A floor jack's lifting arm turns through 62° on a fixed steel shaft of 51.6 mm diameter, and this part is the arm's bearing on it. From the jack's middle plane, the arm's two structural-steel cheeks lie at 50.5 to 65.5 mm on each side; their holes can be cut to suit. The frame's inner faces are at 110 mm, and near them the eyes of two links leave a radius of 43 mm free about the shaft. The shaft takes 373 kN at the rated load and 560 kN in a static test, and an off-centre load adds 11.8 kNm of roll. Movement is slow and the place gritty; greasing by hand is accepted. Yearly need: 1,000.

Slow turning under a heavy load suits a long, greased steel bearing, and one tube through both cheeks also keeps them in line. It is turned from thick S355 tube, which welds to the cheeks. The arm is powder coated afterwards with the bore masked.

The hub is 219 mm long, nearly the full 220 between the frame's faces. This locates the arm sideways with 0.5 mm at each end and gives the roll moment the longest possible base. Over the 52 mm bore, the test load makes a mean pressure of 560 kN / (52 × 219) = 49 MPa.

The outside is 80 mm, so the wall is 14 mm and the link eyes clear it by 3 mm. An M6 hole at mid-length takes a grease nipple and feeds both halves of the bearing. All four end edges are chamfered by 1 mm.

The part in FreeCAD (millimetres):

```python
"""Arm hub."""

import FreeCAD as App
import Part
from FreeCAD import Vector

INNER = 120
SHAFT_D = 52
BOSS_T = 10
HUB_D = 80
HUB_HALF = INNER - BOSS_T - 0.5

base = Vector(0, 0, -HUB_HALF)
hub = Part.makeCylinder(HUB_D / 2, 2 * HUB_HALF, base)
hub = hub.cut(Part.makeCylinder(SHAFT_D / 2, 2 * HUB_HALF, base))
rims = [e for e in hub.Edges if isinstance(e.Curve, Part.Circle)]
hub = hub.makeChamfer(1, rims)

# cross hole through the +y wall only
hub = hub.cut(Part.makeCylinder(6 / 2, HUB_D, Vector(0, 0, 0), Vector(0, 1, 0)))

result = hub
Part.show(result)
```
